Rubber flaps at the front and rear of a mulching deck stop thrown stones. Each is bolted to the deck's sheet, and something must press it down evenly, or the rubber tears at its bolts.

- Eleven M6 bolts at 125 mm pitch, in a straight row centred between two side plates that stand 1,318 mm apart.
- The rubber is 5 mm thick and reaches 14 mm above the row.
- The flat sheet behind it reaches at least 17 mm below the row.
- The rubber pushes back with about 100 N between neighbouring bolts; a bow of up to 0.5 mm is acceptable.
- Stones, wet grass and mud; flaps are replaced in the field.
- Twenty a year, as each deck has two.

The even pressure calls for one continuous strip instead of eleven washers. It is laser cut from 3 mm S235 sheet, holes included, and needs no bending.

Thickness follows from the bow between bolts. A strip 24 wide and 3 thick, loaded with 100 N over 125 mm, bows by 5 × 100 × 125³ / (384 × 210,000 × 54) = 0.2 mm.

The width of 24 mm puts 12 on each side of the bolts. That stays on the flat sheet below the row and 2 mm inside the rubber's upper edge. At 1,316 mm long, the strip leaves 1 mm to each side plate, so the flap is held right out to its corners. Holes of 6.6 mm let all eleven bolts enter.

CAD program (CadQuery, mm):

```python
"""Flap clamp."""

import cadquery as cq

CLEAR = {3: 3.4, 4: 4.5, 5: 5.5, 6: 6.6, 8: 9, 10: 11, 12: 13.5, 16: 17}  # clearance holes
DECK_HALF = 659
CLAMP_W = 24
CLAMP_T = 3
FLAP_BOLTS_Y = [125 * k for k in range(-5, 6)]

result = (
    cq.Workplane("XY")
    .rect(CLAMP_W, 2 * DECK_HALF - 2)
    .extrude(CLAMP_T)
    .edges("|Z")
    .fillet(3)
    .pushPoints([(0, y) for y in FLAP_BOLTS_Y])
    .circle(CLEAR[6] / 2)
    .cutThruAll()
)
```
